Spray must not enter a drone's body through the window by which its two main battery leads come up. The window is 19 x 11.5 mm with 3 mm corner radii, in a plate 2.5 mm thick, and a floor bonded on top of the plate leaves only 16.2 x 8.6 mm of it open. Measured from the window's centre, the leads are 3.6 mm thick, stand 3.6 mm to either side and 1.45 mm toward the nose, and already carry a connector that fills most of the opening, so the seal has to go on after them; 150 are needed a year.

The window must be large for the connector and then be shut round two much thinner leads. A slit rubber plate does that, once its slits are filled. It has two 3.6 mm holes, the leads' own size, and a 0.4 mm slit from each to the edge on the nose side, which is the nearer one. It is slipped over the leads from the side and pushed up into the window.

At 18.9 x 11.4 mm it fills the window with 0.05 mm a side. It is larger than the opening in the floor above, so it stops against that floor and can be stuck there. The rubber alone does not keep spray out: nothing squeezes the slits shut, so beside each lead it leaves a gap of 0.4 x 1.05 mm as far as the floor's edge, and holes of the leads' own size do not grip them. The open part of each slit and the joint round each lead are therefore filled from above, through the floor's opening, with a flexible sealant that bonds to EPDM and to the leads' insulation. This is done once the seal is stuck in place and the cradle of the battery's plug is bolted up, 1.5 mm under the plate, so that the leads already stand where they stay. To change the plug, the sealant is cut out first. A thickness of 1.5 mm keeps it inside the plate.

EPDM stands weather and bends easily round the leads. The shape is flat, so it is laser-cut from sheet.

The model, in CadQuery:

```python
"""Lead seal."""

import cadquery as cq

PLATE_T = 1.5
SLIT = 0.4
XT60_PITCH = 7.2
XT60_CUP = (4.2, 4.5)
XT60_PLUG_L = 16
MATE_Y = -66.5
PLUG_FACE = MATE_Y - 0.2
MAIN_Y, MAIN_D, MAIN_WINDOW = PLUG_FACE - XT60_PLUG_L - XT60_CUP[1] / 2, 3.6, (0, -83.5, 19, 11.5)  # the window passes an XT60


def connector_pins(pitch, at):
    return [(at[0] + way * pitch / 2, at[1]) for way in (-1, 1)]


_, y, width, length = MAIN_WINDOW
pins = connector_pins(XT60_PITCH, (0, MAIN_Y - y))

leads = cq.Workplane("XY").pushPoints(pins).circle(MAIN_D / 2).extrude(PLATE_T)
slits = (  # filled with sealant once the leads are in
    cq.Workplane("XY")
    .pushPoints([(px, py - length / 2) for px, py in pins])
    .rect(SLIT, length)
    .extrude(PLATE_T)
)

seal = (
    cq.Workplane("XY")
    .rect(width - 0.1, length - 0.1)
    .extrude(PLATE_T)
    .edges("|Z")
    .fillet(3)
    .cut(leads)
    .cut(slits)
)

result = seal
```
